Two of these halves lock the spring retainer to each of the two valve stems of a small engine. Measured down from the shoulder at which the 5.44 mm stem narrows to a neck of 4.2 mm, the neck is 4.65 mm long, the retainer's conical hole shrinks from 9.6 mm at the shoulder's level to 7.4 mm at 4.5 mm, and on one valve a loose cap ends 0.5 mm above the shoulder and must not be touched. The spring pushes the retainer toward the stem's end with 78 N when the valve is shut and 164 N when it is open, 30 times a second in hot oil, and the yearly need is 120,000.

The spring drives the retainer's cone against these halves, and they must pass its force to the stem's shoulder without working loose.

At 120,000 a year I press them from steel powder and sinter them. The outside widens steadily one way and the bore is straight, so a tapered die can form it in one stroke, and tumbling takes off the burrs. If the cone ran right up to the upper face, though, the upper punch would strike the die's taper. So the top 0.25 mm of the outside is straight, at the 9.48 mm that the cone measures there, and it stays inside the retainer's hole.

- Below that, the outside follows the retainer's cone, from 7.4 to 9.48 mm over 4.25 mm, or 13.7 degrees a side.
- Each half stops 0.25 mm short of the middle plane. The 0.5 mm between the two lets the cone close them onto the neck; if they met first, they could not grip it.
- The length of 4.5 mm is 0.15 mm less than the neck's, so the upper face can seat fully on the shoulder. There the pressure is 164 N / 8.8 mm² = 19 MPa.
- That upper face ends level with the shoulder, clear of the loose cap.

CAD program (CadQuery, mm):

```python
"""Valve collet. Two halves wedge in the stem's groove; this is one.

The stem's shoulder is at z = 2, and z points toward the stem's end.
"""

import cadquery as cq

STEM_NECK = 4.2
COLLET_Z = (-2.5, 2)
COLLET_CONE = [(3.7, COLLET_Z[0]), (4.8, COLLET_Z[1])]  # the retainer's hole
LAND = 0.25  # the outside's straight top, where the upper punch enters the die
LAND_R = 4.8 - LAND * (4.8 - 3.7) / (COLLET_Z[1] - COLLET_Z[0])  # the cone's radius at the land's foot

part = (
    cq.Workplane("XZ")
    .polyline([(STEM_NECK / 2, COLLET_Z[0]), COLLET_CONE[0], (LAND_R, COLLET_Z[1] - LAND), (LAND_R, COLLET_Z[1]), (STEM_NECK / 2, COLLET_Z[1])])
    .close()
    .revolve(360, (0, 0), (0, 1))
)
half = cq.Workplane("XY", origin=(0, 0.25, 0)).box(12, 5.75, 12, centered=(True, False, True))

result = part.intersect(half)
```
